The upper front of a bell-shaped lobby robot frames its touchscreen. Heights are from the floor. The screen is 230 × 146 mm with 3.5 mm corners; its centre is 780 mm high, on a face sloping 46.5° from the horizontal. Foam tape 2 mm thick runs round its edge and should be squeezed by a third to keep out spills. Up the slope, 115 mm from the screen's centre, three 10 mm camera barrels look out at 41 mm left, 13 mm left and 41 mm right, by the robot's own left and right. A shield-shaped light, 56 × 56 mm, is centred 576 mm high. Below, the next panel ends at 511.5 mm. The side seams are covered by strips 25 mm wide, and the top cover's rim hangs 18 mm down. Brackets bonded behind take the force of touches. 200 a year; its colour must match the white side panels.

A large, doubly curved skin at 200 a year points to vacuum-formed ABS, painted white like its neighbours. The sheet is drawn square to the screen's face, so the most visible area forms evenly and its openings are cut straight through. The wall is 3 mm.

The window is 232.6 × 148.6 mm. That leaves 1.3 mm round the screen and squeezes the 2 mm tape by 35%. The camera openings are slots 16 mm wide and 24 mm long up the slope: seen from in front, 24 × sin 46.5° = 17 mm, so they look round. The shield's opening has 0.15 mm for glue.

The lower edge stops at 512.5 mm, a 1 mm seam. The top ends 8 mm below the top cover's surface, so the rim laps it by 10 mm, measured plumb; along the sloping front that is about 20 mm. Each side runs 12 mm under its strip. While the edges are routed, the panel is screwed down through these hidden margins.

The part in FreeCAD (millimetres):

```python
"""Chest panel. The screw holes for routing, in its hidden margins, are not drawn."""

import math
import FreeCAD as App
import Part
from FreeCAD import Vector

UP = Vector(0, 0, 1)
WALL = 3
SEAM = 1  # gap between shells
BOND = 0.15  # glue line
BODY_ROWS = [
    (30, 344, 0, -344, 344, 2, None),
    (100, 346, 0, -346, 346, 2, None),
    (170, 348, 0, -348, 348, 2, None),
    (240, 351, 0, -351, 351, 2, None),
    (310, 350, 0, -350, 350, 2, None),
    (390, 332, -6, -339, 326, 2, None),
    (470, 309, -10, -322, 298, 2, None),
    (550, 285, -6, -306, 276, 2, ((90, -299), (165, -252), (228, -182), (270, -98))),
    (620, 267, 2, -300, 260, 2, ((92, -297), (152, -257), (203, -176), (249, -92))),
    (670, 256, 10, -299, 251, 2, ((94, -299), (147, -276), (187, -178), (236, -88))),
    (697, 251, 14, -301, 246, 2, ((95, -301), (144, -298), (181, -180), (230, -84))),
    (730, 245, 19, -270, 241, 2, ((95, -270), (145, -270), (177, -168), (224, -76))),
    (790, 234, 28, -213, 231, 2.1, ((95, -213), (144, -213), (172, -136), (215, -56))),
    (850, 221, 40, -156, 222, 2.2, ((92, -156), (134, -156), (166, -96), (204, -30))),
    (910, 208, 58, -99, 214, 2.4, ((64, -99), (118, -82), (162, -44), (194, 4))),
    (970, 196, 84, -50, 208, 2.7, ((60, -48), (114, -32), (156, -2), (185, 38))),
    (1030, 188, 100, -20, 204, 2.8, ((58, -18), (110, -2), (150, 26), (178, 60))),
    (1090, 182, 110, 0, 200, 2.8, ((56, 2), (106, 16), (146, 42), (172, 74))),
]
SKIN_HEIGHTS = range(120, 1021, 18)
WAIST_Z = 512
TRIM_VIEW = 55  # the front seam is drawn as seen from this far round the body
TRIM_LINE = [(-211, 150), (-209, 297), (-195, 416), (-173, 505), (-147, 582), (-122, 636), (-93, 679), (-51, 727), (9, 789), (79, 859), (143, 923), (218, 1000)]
TOP_Z = 952
TOP_SLOPE = 0.35
RIM_LAP = 8
CHEST_TIP = 72  # y where the chest panel ends under the rim
SCREEN_W = 230
SCREEN_H = 146
SCREEN_TILT = 46.5
SCREEN_R = 3.5
SCREEN_GAP = 1.3
SCREEN = App.Placement(Vector(0, -222.5, 780), App.Rotation(Vector(1, 0, 0), SCREEN_TILT))
LENS_D, LENS_SLOT, LENS_UP, LENS_X = 16, 24, 115, (-41, 13, 41)  # depth camera, above the screen
SHIELD_Z, SHIELD_W, SHIELD_H = 576, 56, 56


def blend(t, four):
    """A point on the smooth curve that four guide points steer."""
    weights = ((1 - t) ** 3, 3 * t**3 - 6 * t * t + 4, -3 * t**3 + 3 * t * t + 3 * t + 1, t**3)
    return tuple(sum(w * v for w, v in zip(weights, values)) / 6 for values in zip(*four))


def guide_ring(z, half, widest, front, back, full, chest):
    """Twenty guide points round one row of the body, from the front through the left."""
    grow, points = 3 / (2 + math.cos(math.pi / 10)), []
    for i in range(11):
        s, c = math.sin(i * math.pi / 10) * (i < 10), math.cos(i * math.pi / 10)
        if i >= 5:
            points.append((grow * half * s ** (2 / full), widest + grow * (back - widest) * abs(c) ** (2 / full)))
        else:
            points.append(((0, front), *chest)[i] if chest else (grow * half * s, widest + grow * (front - widest) * c))
    return points + [(-x, y) for x, y in points[9:0:-1]]


def body_ring(z, count=60):
    """Points round the skin at height z, from the middle of the back."""
    low, high = 1, len(BODY_ROWS) - 2
    for _ in range(30):
        row = (low + high) / 2
        near = BODY_ROWS[int(row) - 1:int(row) + 3]
        low, high = (row, high) if blend(row % 1, [r[:1] for r in near])[0] < z else (low, row)
    guides = [blend(row % 1, four) for four in zip(*(guide_ring(*r) for r in near))]
    turns = [10 + 20 * i / count for i in range(count)]
    return [Vector(*blend(u % 1, [guides[(int(u) + k) % 20] for k in (-1, 0, 1, 2)]), z) for u in turns]


def loop(points):
    curve = Part.BSplineCurve()
    curve.interpolate(Points=points, PeriodicFlag=True, Parameters=[float(i) for i in range(len(points) + 1)])
    return Part.Wire([curve.toShape()])


def bell(out=0.0):
    """The body as one solid, grown by out."""
    sections = []
    for z in SKIN_HEIGHTS:
        fine, points = body_ring(z, 240), []
        for i, above in enumerate(body_ring(z + 0.5)):
            way = (fine[4 * i + 1] - fine[4 * i - 1]).cross(UP).normalize()
            points.append(fine[4 * i] + way * (out * math.hypot(1, (above - fine[4 * i]).dot(way) / 0.5)))
        sections.append(loop(points))
    return Part.makeLoft(sections, True, False, False, 8)


def facing(at, normal):
    """A plane at a point of a skin, with its x level and its y upward."""
    level = UP.cross(normal)
    return App.Placement(at, App.Rotation(level, normal.cross(level), normal, "ZXY"))


def on_body(x, z):
    """The plane that touches the front of the body at x, z."""
    ring, above = body_ring(z, 480), body_ring(z + 0.5, 480)
    i = next(i for i in range(480) if ring[i - 1].x <= x < ring[i].x)
    along = ring[i] - ring[i - 1]
    at = ring[i - 1] + along * ((x - ring[i - 1].x) / along.x)
    normal = along.cross(above[i] - ring[i])
    return facing(at, Vector(normal.x * bool(x), normal.y, normal.z).normalize())


def trim_points(aside):
    curve = Part.BSplineCurve()
    curve.interpolate([Vector(x, y, 0) for x, y in TRIM_LINE])
    edge, length = curve.toShape(), curve.length()
    points = []
    for k in range(31):
        u = curve.parameterAtDistance(length * k / 30, curve.FirstParameter)
        points.append(edge.valueAt(u) + edge.tangentAt(u).cross(UP) * aside)
    return points


def behind_seam(aside):
    """All that lies behind the front seam moved aside, as seen from TRIM_VIEW."""
    points = trim_points(aside)
    seam = Part.BSplineCurve()
    seam.interpolate(points)
    border = Part.makePolygon([
        points[-1], Vector(points[-1].x, 1100, 0), Vector(450, 1100, 0),
        Vector(450, 100, 0), Vector(points[0].x, 100, 0), points[0],
    ])
    return Part.Face(Part.Wire([seam.toShape()] + border.Edges))


def prism(plane, face, start, end):
    """A face laid on a plane and drawn out from start to end."""
    solid = face.translated(Vector(0, 0, start)).extrude(Vector(0, 0, end - start))
    return solid.transformed(plane.toMatrix())


def slab(x0, x1, y0, y1, z0, z1):
    return Part.makeBox(x1 - x0, y1 - y0, z1 - z0, Vector(x0, y0, z0))


def reach(start, toward, distance):
    """The point at a distance from start, on the way toward another."""
    return start + (toward - start).normalize() * distance


def shield_outline(grow=0.0):
    """Three arcs with their corners rounded, grown outward."""
    w, h, r = SHIELD_W / 2, SHIELD_H / 2, 5
    corners = [Vector(w, h - 6, 0), Vector(-w, h - 6, 0), Vector(0, -h, 0)]
    middles = [Vector(0, h, 0), Vector(-w + 7, -8, 0), Vector(w - 7, -8, 0)]
    circles = [Part.Arc(corners[i], middles[i], corners[(i + 1) % 3]).toShape().Curve for i in range(3)]
    sides = [(circle.Center, circle.Radius) for circle in circles]

    # centres of the corner rounds, r inside both of the arcs that meet there
    hubs = []
    for i in range(3):
        (a, ra), (b, rb) = sides[i - 1], sides[i]
        apart = (b - a).Length
        along = ((ra - r) ** 2 - (rb - r) ** 2 + apart**2) / (2 * apart)
        across = math.sqrt((ra - r) ** 2 - along**2)
        way = (b - a) * (1 / apart)
        foot, aside = a + way * along, UP.cross(way) * across
        hubs.append(min((foot + aside, foot - aside), key=lambda p: (p - corners[i]).Length))

    edges = []
    for i in range(3):
        (a, ra), (b, rb) = sides[i - 1], sides[i]
        start = reach(b, hubs[i], rb + grow)
        edges.append(Part.Arc(reach(a, hubs[i], ra + grow), reach(hubs[i], corners[i], r + grow), start).toShape())
        edges.append(Part.Arc(start, reach(b, middles[i], rb + grow), reach(b, hubs[(i + 1) % 3], rb + grow)).toShape())
    return Part.Face(Part.Wire(edges))


SHIELD = on_body(0, SHIELD_Z)


def body_wall(region):
    return bell().common(region).cut(bell(-WALL))


def flanks():
    field = behind_seam(-SEAM / 2)
    s, c = math.sin(math.radians(TRIM_VIEW)), math.cos(math.radians(TRIM_VIEW))
    return [
        prism(facing(Vector(), Vector(s, -c, 0)), field, 20, 400),
        prism(facing(Vector(), Vector(s, c, 0)), field, -400, -20),
    ]


def all_above(plane):
    return slab(-500, 500, -500, 500, 0, 500).transformed(plane.toMatrix())


def screen_window(gap=SCREEN_GAP):
    w, h = SCREEN_W / 2 + gap, SCREEN_H / 2 + gap
    window = slab(-w, w, -h, h, -12, 12)
    corners = [e for e in window.Edges if e.BoundBox.ZLength > 20]
    return window.makeFillet(SCREEN_R + gap, corners).transformed(SCREEN.toMatrix())


def lens_slots():
    r, half = LENS_D / 2, (LENS_SLOT - LENS_D) / 2
    low, high = LENS_UP - half, LENS_UP + half
    slots = []
    for x in LENS_X:
        outline = Part.Wire([
            Part.Arc(Vector(x + r, high, 0), Vector(x, high + r, 0), Vector(x - r, high, 0)).toShape(),
            Part.LineSegment(Vector(x - r, high, 0), Vector(x - r, low, 0)).toShape(),
            Part.Arc(Vector(x - r, low, 0), Vector(x, low - r, 0), Vector(x + r, low, 0)).toShape(),
            Part.LineSegment(Vector(x + r, low, 0), Vector(x + r, high, 0)).toShape(),
        ])
        slots.append(prism(SCREEN, Part.Face(outline), -12, 12))
    return slots


panel = body_wall(slab(-220, 220, -400, 130, WAIST_Z + SEAM / 2, 1000))
for flank in flanks():
    panel = panel.cut(flank)
panel = panel.cut(all_above(facing(Vector(0, 0, TOP_Z - RIM_LAP), Vector(0, -TOP_SLOPE, 1))))
tip = Vector(0, CHEST_TIP, TOP_Z - RIM_LAP + TOP_SLOPE * CHEST_TIP)
panel = panel.cut(all_above(facing(tip, SCREEN.Rotation.multVec(Vector(0, 1, 0)))))
for opening in [screen_window()] + lens_slots():
    panel = panel.cut(opening)
panel = panel.cut(prism(SHIELD, shield_outline(BOND), -10, 10))

result = panel
Part.show(result)
```
